- Folding carrying handle, one of a pair on the bridge across the top of a wafer frame cassette. 600 a year.
- Datum: the handle's hinge axis, which is horizontal. Sizes in mm.
- Hinge: two fixed pins, 3 in diameter, each crossing a channel 9 wide. The channels' centres are 89 apart.
- The bridge's floor is 4.4 below the axis and its rims end 4.6 above. Folded, nothing may stand above the rims, because another cassette may be stacked on top.
- Folded, the grip crosses the bridge between raised bars that end 77.5 from the axis and screw pads that begin at 107.7.
- The two hinge axes are 120 apart and the handles fold away from each other. Raised, they serve two hands upright, or lean together for one gloved hand.
- Load: 150 N straight up on each, in either position, without permanent bending.
- Cleanroom air, washed in DI water, no lubricant.

A U bent from one 7.94 mm (5/16 inch) rod has no joints to trap dirt, and polished, passivated 304 has no coating for gloves to wear off.

The legs are 89 apart to suit the channels, with 0.5 to spare each side. The grip's centre is 96 from the hinge, so it folds into the space between bars and pads. When the two grips meet, the legs lean about 35 degrees and there is still 70 under the grip for fingers.

Leaning is the worst load: 150/cos 35° = 183 N along each handle. Pulled at mid-grip, that is 183 × 89/4 = 4,070 N·mm over 49 mm³, or 83 MPa. A 6 mm rod would see 192 MPa, close to the yield of soft 304.

The ends are domed about the pin at radius 3.97, so they clear the floor by 0.4 at every angle. Square ends of that reach would strike it with their corners. The 3.2 pin holes are drilled after bending, which keeps them in line.

The part in OpenSCAD (millimetres):

```openscad
// Handle. Hinged on the y axis; its domed ends turn clear of the bridge's floor.

$fn = 96;

HANDLE_D = 7.938;  // 5/16 inch rod
HANDLE_L = 96;
HANDLE_W = 89;
HANDLE_R = 12;
PIN_HOLE = 3.2;
eps = 0.01;

// A straight arm along x, with its domed end at the hinge.
module arm() {
    length = HANDLE_L - HANDLE_R + eps;
    rotate([0, -90, 0])
        rotate_extrude()
            union() {
                intersection() {
                    circle(d = HANDLE_D);
                    square(HANDLE_D);
                }
                translate([0, -length])
                    square([HANDLE_D / 2, length]);
            }
}

module bend() {
    rotate_extrude(angle = 90)
        translate([HANDLE_R, 0])
            circle(d = HANDLE_D);
}

module side() {
    translate([0, HANDLE_W / 2, 0])
        arm();
    translate([HANDLE_L - HANDLE_R, HANDLE_W / 2 - HANDLE_R, 0])
        bend();
}

module grip() {
    translate([HANDLE_L, 0, 0])
        rotate([90, 0, 0])
            cylinder(d = HANDLE_D, h = HANDLE_W - 2 * HANDLE_R + 2 * eps, center = true);
}

difference() {
    union() {
        side();
        mirror([0, 1, 0]) side();
        grip();
    }
    rotate([90, 0, 0])
        cylinder(d = PIN_HOLE, h = HANDLE_W + 2 * HANDLE_D, center = true);
}
```
